- Job: in a robot's shoulder, it holds the drive that lifts the arm and joins it to the plate that swings the whole shoulder.
- Datum: the drive's axis and its front face.
- Drive: case 80 mm across, with eight M4 threads, 11 deep, on a 70 mm circle, the first 22.5° from the line to the swing plate.
- A hub 54 mm across turns in the middle of that face. The arm on it sweeps a plane 8.5 mm in front of the face.
- Swing plate: flat and square to the drive's face, 56 mm from the axis. It has three M5 clearance holes 25 mm apart and two 3 mm pin holes 25 mm apart, all in a row 0.5 mm in front of the face.
- Peak loads: 40 N m about the drive's axis, 40 N m about the line square to the swing plate, and 27 N m about the row of holes, from the drive that twists the arm.
- 20 a year.

Only 8.5 mm separates the drive's face from the passing arm. The floor that the drive is screwed to is therefore 7 mm thick, with the M4 heads sunk 4 mm into it, which leaves 1.5 mm of air. A 56 mm hole clears the hub by 1 mm all round.

Behind the floor a rim 6 mm high, bored to 80.1 mm, centres the case. Floor and rim make a beam 13 mm thick, enough for M5 threads in its end with 4 mm of metal on both sides.

The outline is a disc of 43 mm radius that runs out to a square end 64 mm wide. There 40 N m about the drive's axis pulls the outer screws with 40 / 0.05 = 800 N. Two pins 25 mm apart take the moment about the line square to the swing plate, 1,600 N each. The 27 N m about the row pulls the screws hardest, as their lever to the edge of the end is only about 6 mm: 27 / 0.006 = 4,500 N, or 1,500 N each. Tightened to 5 N m, an M5 screw clamps with about 5,000 N, so the joint holds.

It is milled from both faces in aluminium 6061-T6, which also leads the drive's heat away. The end holes are made in a jig.

CAD program (CadQuery, mm):

```python
"""Shoulder saddle. The drive's axis is z; its front face lies at z = -30.5 and looks toward -z. The swing plate lies at x = -56."""

import math
import cadquery as cq

M4_CLEAR = 4.5
M4_HEAD = 7.8
PITCHES, TAP_ROOM = {2: 0.4, 3: 0.5, 4: 0.7, 5: 0.8, 6: 1, 8: 1.25}, 2.5  # blind threads are drilled so much deeper
DOWEL_TIGHT = 2.98
DOWEL_DEEP = 5
LEAD_IN = 0.4
PROFILE = 40

# Shoulder drive
DRIVE_R, DRIVE_LONG, DRIVE_BRAKE, DRIVE_CUP = 40, 61, 14, 49
DRIVE_SCREW = 4
DRIVE_FRONT = (35, 8, 22.5)

OUTPUT_OUT = 1
SHOULDER_OUT = 168
RING, REGISTER, REGISTER_PLAY = 7, 2, 0.1  # the floor that the drive is screwed to; how much thicker the swing plate is; the play round the case, on its diameter
CUP_WALL = 2.5
HUB_ROOM = 1
END_PLATE = RING + REGISTER
END_SCREW = 5
END_THREAD = 10
END_EDGE = 7
WALL = 3
SWING_FACE = PROFILE / 2 + RING + DRIVE_LONG + DRIVE_BRAKE + OUTPUT_OUT - SHOULDER_OUT

# Shoulder beam
radius = DRIVE_R + WALL
half = 32
top = -DRIVE_CUP / 2
deep = (DRIVE_LONG - DRIVE_CUP) / 2 + RING
end = SWING_FACE + END_PLATE
back = top - deep
hub_way = DRIVE_CUP + 2 * (CUP_WALL + HUB_ROOM)


def lobe(radius, reach, half):
    """A disc that runs out, on its tangents, to a square end at x = reach."""
    a = math.atan2(half, abs(reach)) + math.acos(radius / math.hypot(reach, half))
    way = math.copysign(1, reach)
    x, y = way * radius * math.cos(a), radius * math.sin(a)
    return (
        cq.Workplane("XY")
        .moveTo(x, -y)
        .lineTo(reach, -half)
        .lineTo(reach, half)
        .lineTo(x, y)
        .threePointArc((-way * radius, 0), (x, -y))
        .close()
    )


top_plane = cq.Workplane("XY", origin=(0, 0, top))
back_plane = cq.Workplane("YX", origin=(0, 0, back))
end_plane = cq.Workplane("ZY", origin=(end, 0, top - deep / 2))

part = (
    lobe(radius, end, half)
    .extrude(deep)
    .translate((0, 0, back))
    .edges("|Z and <X")
    .fillet(2)
)

# The recess for a drive's front, the way for the hub, and the counterbores.
part = (
    part.copyWorkplane(top_plane)
    .circle(DRIVE_R + REGISTER_PLAY / 2)
    .cutBlind(-(deep - RING))
    .copyWorkplane(top_plane)
    .circle(hub_way / 2)
    .cutBlind(-deep)
    .faces("<Z or >Z")
    .edges()
    .chamfer(LEAD_IN)
)
screw_r, count, first = DRIVE_FRONT
part = (
    part.copyWorkplane(back_plane)
    .polarArray(screw_r, first, 360, count)
    .cboreHole(M4_CLEAR, M4_HEAD, DRIVE_SCREW, RING)
)

end_screws = [(0, k * (half - END_EDGE)) for k in (-1, 0, 1)]
end_dowels = [(z, y / 2) for z, y in end_screws[::2]]
part = (
    part.copyWorkplane(end_plane)
    .pushPoints(end_screws)
    .hole(END_SCREW, END_THREAD)
    .copyWorkplane(end_plane)
    .pushPoints(end_screws)
    .hole(END_SCREW - PITCHES[END_SCREW], END_THREAD + TAP_ROOM)
    .copyWorkplane(end_plane)
    .pushPoints(end_dowels)
    .cskHole(DOWEL_TIGHT, round(DOWEL_TIGHT) + 2 * LEAD_IN, 90, DOWEL_DEEP)
)

result = part
```
